Design the body of a quick coupling at the end of a soft tube (3.2 mm bore, 6.4 mm outside, secured with a tie). Zero is its open face, with x running toward the tube.

- Male half: its collar lands at x = 0. Stem 11 mm to 6.3 mm; cone down to 6.8 mm at 11.2 mm; nose to 16 mm. A 4 x 1.8 mm O-ring sits at 13.3 mm on a 4.2 mm root.
- Latch: a plate 14.4 mm wide, from x = 3.15 to 5.35 mm, slides across the axis by 2 mm. Springy barbs, 15.6 mm over their points, lie just below the axis and must keep it in. Its pad's skirts start 8.7 mm above the axis and need a stop.
- Spring: 5 mm outside, 0.6 mm wire, at x = 8.2 mm, from 6.7 to 12.9 mm above the axis.

It carries 1 bar at 1 mL/s. Gamma, ethanol wipes; 20,000 a year.

The seal bore must keep its size, so I choose polycarbonate, which is stiff and takes gamma. The part is injection moulded. One core forms the face and the 7 mm seal bore without a seam, and squeezes the O-ring by 22%.

An 11.3 mm guide centres the stem before the O-ring enters. Behind the face a 2.5 mm slot takes the latch plate with 0.15 mm on each side. Within 3 mm of the axis the slot is 14.8 mm wide above and 16 mm below, and the latch's barbs catch under that step.

A deck 6.7 mm above the axis stops the skirts after 2 mm. A rib at 10.8 mm supports the pad further back, and a peg locates the spring.

The tube's barb has a 4.15 mm crest, which stretches the bore by 30%. Its passage narrows to 1.7 mm to leave 0.9 mm of wall in the stem. At 1 mL/s that is only 0.44 m/s.

CAD program (CadQuery, mm):

```python
"""Socket."""

import math

import cadquery as cq

BARB_ROOT, BARB_NECK, BARB_CREST, BARB_TIP, BARB_LENGTH, BARB_CONE = 4.1, 3.5, 4.15, 3.1, 9.5, 4
THROAT = 2
SOCKET_BORE = 1.7  # under its crest the socket's barb needs a thicker wall in polycarbonate
COLLAR_D, COLLAR_LENGTH, BARREL_D, RING_D, SOCKET_LENGTH = 20, 7, 12.6, 14, 19.3
REAR_RINGS, RING_W = (15.6, 18.4), 1.4
SLOT_X, SLOT_T, SLOT_W, CHEEK_Z, DECK_Z, FIT = 3, 2.5, 14.8, 3, 6.7, 0.15
STEM_D = 11
SEAL_D = 7
NOSE_X = 16
CONE_X, SEAL_X = 6.3, 11.2  # the plug's cone of 23 degrees, which cams the latch aside
LATCH_BARB = 0.4
SPRING_X = 8.2
SPRING_D = 5
SPRING_WIRE = 0.6
STOP_X = 10.8
PLATE_W = SLOT_W - 0.4


def turned(points):
    """A solid of revolution from (radius, place along the axis) corners."""
    return cq.Workplane("XZ").polyline([p[::-1] for p in points]).close().revolve(360, (0, 0, 0), (1, 0, 0))


def barb(root):
    """Outline of a hose barb for 3.2 mm bore, from its root to its tip; the stem thickens toward the root, where it is bent most."""
    tip = root + BARB_LENGTH
    crest = tip - BARB_CONE
    return [(BARB_ROOT / 2 + 0.3, root), (BARB_ROOT / 2, root + 0.3), (BARB_NECK / 2, crest), (BARB_CREST / 2, crest), (BARB_NECK / 2 + 0.05, tip - 0.5), (BARB_TIP / 2, tip)]


def socket_bore():
    """Lead-in, guide, cone and seal bore for the plug, then the passage through the barb"""
    guide, seal, tip = STEM_D / 2 + FIT, SEAL_D / 2, SOCKET_LENGTH + BARB_LENGTH
    passage = [(THROAT / 2, NOSE_X + 1.7), (SOCKET_BORE / 2, tip - BARB_CONE), (SOCKET_BORE / 2 + 0.04, tip)]
    return turned([(0, 0), (guide + 0.6, 0), (guide + 0.07, 0.6), (guide, CONE_X + 0.3), (seal + 0.03, SEAL_X + 0.3),
                   (seal - 0.03, NOSE_X + 0.4), *passage, (0, tip)])


def flared_slot(thickness, width, z, depth):
    """A slot across the collar from height z, widening by 0.6 degrees on each side"""
    flare = 2 * abs(depth) * math.tan(math.radians(0.6))
    return (
        cq.Workplane("XY", origin=(SLOT_X + SLOT_T / 2, 0, z))
        .rect(thickness, width)
        .workplane(offset=depth)
        .rect(thickness + flare, width + flare)
        .loft(ruled=True)
    )


collar, barrel, ring, half = COLLAR_D / 2, BARREL_D / 2, RING_D / 2, RING_W / 2
head = [(0, 0), (collar - 0.5, 0), (collar, 0.5), (collar, COLLAR_LENGTH - 0.4), (DECK_Z + 0.3, COLLAR_LENGTH), (barrel, COLLAR_LENGTH + 1.5)]
rings = [p for x in REAR_RINGS for p in ((barrel, x - half - 0.2), (ring, x - half), (ring, x + half), (barrel, x + half + 0.2))]
socket = turned(head + rings[:-1] + barb(SOCKET_LENGTH) + [(0, SOCKET_LENGTH + BARB_LENGTH)])

# Deck on which the latch stops
socket = socket.cut(
    cq.Workplane("XY", origin=(SLOT_X + SLOT_T / 2, 0, DECK_Z))
    .box(COLLAR_LENGTH, COLLAR_D, collar, centered=(False, True, False))
)

# The latch's slot is wider below the axis, where the latch's barbs catch
for way, width in ((1, SLOT_W), (-1, SLOT_W + 2 * (LATCH_BARB + 0.2))):
    socket = socket.cut(flared_slot(SLOT_T, width, 0, way * collar))
    socket = socket.cut(flared_slot(SLOT_T + 0.1, COLLAR_D, way * CHEEK_Z, way * collar))

# Second stop, under the middle of the thumb pad, and the spring's seat
seat_x, seat_y, stop_y = COLLAR_LENGTH - 0.5, (SPRING_D + 1) / 2, PLATE_W / 2
stop = (
    cq.Workplane("XY")
    .polyline([
        (seat_x, -seat_y), (STOP_X - half, -seat_y), (STOP_X - half, -stop_y), (STOP_X + half, -stop_y),
        (STOP_X + half, stop_y), (STOP_X - half, stop_y), (STOP_X - half, seat_y), (seat_x, seat_y),
    ])
    .close()
    .extrude(DECK_Z, taper=1)
)

# Peg inside the spring
peg = (
    cq.Workplane("XY", origin=(SPRING_X, 0, DECK_Z))
    .circle(SPRING_D / 2 - SPRING_WIRE - 0.1)
    .extrude(1.5, taper=10)
)

result = socket.union(stop).union(peg).cut(socket_bore())
```
